A finger frees locking pliers by tipping this small lever inside the handle. Datum: its 3 mm rivet, +Y toward the jaws, +X away from the handle's web.

- The handle is a channel, 6.4 mm wide inside at the rivet. The web's inner face is near x −6 at y 26. At y −44 the channel's edges lie near x −10, and it is 15 mm wide outside.
- When locked, a link's hump, 5.8 mm in radius, is centred at (2.2, 25.3). The link turns about (−2.9, 58.3) and is driven toward −X; this lever must stop it there. The stop carries some 340 N for hours and must hold the lever shut by itself.
- To release, the finger presses toward −X, 57 mm behind the rivet, with up to 120 N. The lever must push the hump toward +X: hard at first, then far.
- Travel is about 13.5°.
- 100,000 a year; dust and sparks.

First hard, then far: that calls for two contacts on one lever. A ramp behind the hump is set so that its push passes only 7.8 mm from the rivet. A finger of 120 N at 57 mm then gives 120 × 57 / 7.8 = about 880 N on the hump. Once the link has moved, the nose, 26.5 mm ahead of the rivet, takes over with a long arm.

In the locked position the hump's force passes on the web side of the rivet, so it presses the nose down onto the handle. The lever stays shut without a spring, and the next closing puts it back.

I press it as a channel from 1.2 mm C45 and harden it, because the ramp edges take the rubbing. It is 6 mm wide over its sides, which leaves 0.2 mm each side in the handle. Behind, it widens to an 11 mm paddle that ends 62 mm from the rivet and stops against the handle's tail. The channel's open side faces the finger, which so presses with up to 120 N on two 1.2 mm sheet edges. Square ones would bite, so from 30 mm behind the rivet to the tail they are full round, 0.6 mm in radius, coined in the press ahead of hardening. The round needs straight wall to start from, and the bend ends only 2.8 mm from the crown; the paddle is therefore 3.6 mm deep right to its tail. The ramp's edges stay square.

CAD program (FreeCAD, mm):

```python
"""Release lever, as it lies in the locked handle. The axes run as in the brief, but the origin is B, where the handle
turns on the moving jaw; the lever's rivet is at LEVER_PIVOT. C joins the link to the handle, D is the link's far end."""

from math import atan2, cos, degrees, radians, sin, tan
import FreeCAD as App
import Part
from FreeCAD import Vector

BC, CD = 28.5, 69.8
PAST_CENTRE = 0.7  # how far C passes the line B-D when locked, with the pivots loaded
SINK = 0.28  # so much of that comes from the play at C and at the lever's rivet, which the moving jaw's return spring or the work takes up
TOUCH = PAST_CENTRE - SINK  # where the link meets the lever's ramp while the rivets are central in their holes
PIVOT_PLAY = 0.2
SIDE_PLAY = 0.2
THROUGH = 300  # longer than any piece
PLATE = 6  # moving jaw and link
FORK = PLATE / 2 + SIDE_PLAY  # half the room between two cheeks
SHEET = 2
CHEEK = FORK + SHEET
CROWN_ANGLE = 15  # half the span of the shallow arc between a channel's two corners
TOGGLE_ANGLE = 25.7  # of B-C from -Y
LEVER_TAIL_Y = -146
LEVER_PIVOT = (15.3, -84)
LEVER_SHEET, LEVER_HALF, LEVER_CORNER_R = 1.2, FORK - SIDE_PLAY, 2.4
LEVER_CROWN = [(8.4, -52), (9.3, -59), (10.1, -72), (11.4, -90), (12.4, -108), (14.8, -126), (17, -140), (19.3, -150)]
LEVER_NOSE, RAMP_ANGLE = Vector(10.65, -57.5), 67  # the ramp behind the hump takes the link to dead centre with a short arm, the nose ends the release with a long one
PADDLE_HALF, LEVER_FLARE = 5.5, (-106, -132)  # the paddle's width
PADDLE_DEPTH, LEVER_TRIM = 3, (-84, -124)  # the walls come down to just past the bend, where the round edges under the finger start
HUMP = Vector(-9, -32.2)
HUMP_R = 5.8
LEVER_RIVET = (3, 5.5, 1.3, 2 * CHEEK)


def polar(length, angle):
    return Vector(length * cos(radians(angle)), length * sin(radians(angle)))


def ease(y, start, end):
    """Rises smoothly from 0 at start to 1 at end."""
    t = min(max((y - start) / (end - start), 0), 1)
    return t * t * (3 - 2 * t)


def off_arc(centre, r, angle, length, rounding):
    """A corner that far along the tangent at one end of such an arc."""
    corner = centre + polar(r, angle) + polar(length, angle + 90)
    return corner.x, corner.y, rounding


HANDLE_C = polar(BC, TOGGLE_ANGLE - 90)
LOCKED_HUMP = HANDLE_C + polar(HUMP.Length, degrees(atan2(HUMP.y, HUMP.x)) + TOGGLE_ANGLE - degrees(TOUCH / BC + TOUCH / CD))
LEVER_SIDE = [(0, LEVER_NOSE.y, 0), (LEVER_NOSE.x, LEVER_NOSE.y, 0.5),
              off_arc(LOCKED_HUMP, HUMP_R, 180 + RAMP_ANGLE, -5.1, 5.5), off_arc(LOCKED_HUMP, HUMP_R, 180 + RAMP_ANGLE, 1.5, 1.5),  # ramp
              (16.5, -68.5, 4), (20.3, -74.5, 6), (20.6, -84.5, 20), (16.5, -103, 30), (24.5, -152, 0), (0, -152, 0)]  # clear of the paddle's round edges
LEVER_HOLES = [(LEVER_PIVOT, LEVER_RIVET[0] + PIVOT_PLAY)]


def rounded(corners):
    """An outline through corners (x, y, radius), the first of them sharp."""
    first = last = Vector(*corners[0][:2])
    edges = []
    for before, corner, after in zip(corners, corners[1:], corners[2:] + corners[:1]):
        p, r = Vector(*corner[:2]), corner[2]
        if not r:
            edges.append(Part.makeLine(last, p))
            last = p
            continue
        back = (Vector(*before[:2]) - p).normalize()
        ahead = (Vector(*after[:2]) - p).normalize()
        half_angle = back.getAngle(ahead) / 2
        start, end = (p + d * (r / tan(half_angle)) for d in (back, ahead))
        middle = p + (back + ahead).normalize() * (r / sin(half_angle) - r)
        edges += [Part.makeLine(last, start), Part.Arc(start, middle, end).toShape()]
        last = end
    edges.append(Part.makeLine(last, first))
    return Part.Wire(edges)


def tongue(end_y, half):
    """A tail's round end, as the hand sees it."""
    height = 2 * half + 1
    box = Part.makeBox(2 * THROUGH, THROUGH, height, Vector(-THROUGH, end_y, -height / 2))
    return box.makeFillet(half - 1, [e for e in box.Edges if e.BoundBox.XLength > THROUGH])


def arch(half, corner, depth, inset=0):
    """The points of the line round a channel whose crown is at the origin and which opens to -X."""
    flat = (half - corner) / sin(radians(CROWN_ANGLE))
    centre = Vector(-flat - corner, 0) + polar(flat, CROWN_ANGLE)
    r = corner - inset
    near = [centre + polar(r, a) for a in (CROWN_ANGLE, 45, 90)]
    near.append(Vector(-depth, centre.y + r))
    return [*(Vector(p.x, -p.y) for p in near[::-1]), Vector(-inset, 0), *near]


def trace(p):
    """Draws from the first point of an arch to its last."""
    return [
        Part.LineSegment(p[0], p[1]),
        Part.Arc(p[1], p[2], p[3]),
        Part.Arc(p[3], p[4], p[5]),
        Part.Arc(p[5], p[6], p[7]),
        Part.LineSegment(p[7], p[8]),
    ]


def channel(sheet, plane, *sizes):
    """The section of a pressed channel on that plane, with the sheet's edges full round."""
    outer, inner = arch(*sizes), arch(*sizes, inset=sheet)[::-1]
    tip = arch(*sizes, inset=sheet / 2)[-1] - Vector(sheet / 2, 0)
    points = [*outer, tip, *inner, Vector(tip.x, -tip.y), outer[0]]
    points = [plane.multVec(p) for p in points]
    outline = [*trace(points[:9]), Part.Arc(*points[8:11]), *trace(points[10:19]), Part.Arc(*points[18:21])]
    return Part.Wire([curve.toShape() for curve in outline])


def crown_stations(crown, flare, front, tail, trim, depths):
    """Plane, half width, corner radius and depth of a channel, station by station along a curved crown. Half width and corner radius grow over the flare, depth shrinks over the trim, and no wall leans over the punch."""
    line, count = Part.BSplineCurve(), 26
    line.interpolate([Vector(*p) for p in crown])
    length = line.length()
    for k in range(count + 1):
        at, tangent = line.getD1(line.parameterAtDistance(length * k / count, line.FirstParameter))
        along = Vector(max(tangent.x, 0), tangent.y)
        half, corner = (a + (b - a) * ease(at.y, *flare) for a, b in zip(front, tail))
        depth = depths[0] + (depths[1] - depths[0]) * ease(at.y, *trim)
        turn = App.Rotation(Vector(along.y, -along.x), Vector(0, 0, -1), along, "ZXY")
        yield App.Placement(at, turn), half, corner, depth


LEVER_STATIONS = list(crown_stations(LEVER_CROWN, LEVER_FLARE, (LEVER_HALF, LEVER_CORNER_R), (PADDLE_HALF, LEVER_CORNER_R), LEVER_TRIM, (12, PADDLE_DEPTH)))

side = Part.Face(rounded(LEVER_SIDE)).translated(Vector(0, 0, -THROUGH)).extrude(Vector(0, 0, 2 * THROUGH))
lever = Part.makeLoft([channel(LEVER_SHEET, *s) for s in LEVER_STATIONS], True, False, False, 8)
lever = lever.common(side).common(tongue(LEVER_TAIL_Y, PADDLE_HALF))
for at, d in LEVER_HOLES:
    lever = lever.cut(Part.makeCylinder(d / 2, 2 * THROUGH, Vector(*at, -THROUGH)))

result = lever
Part.show(result)
```
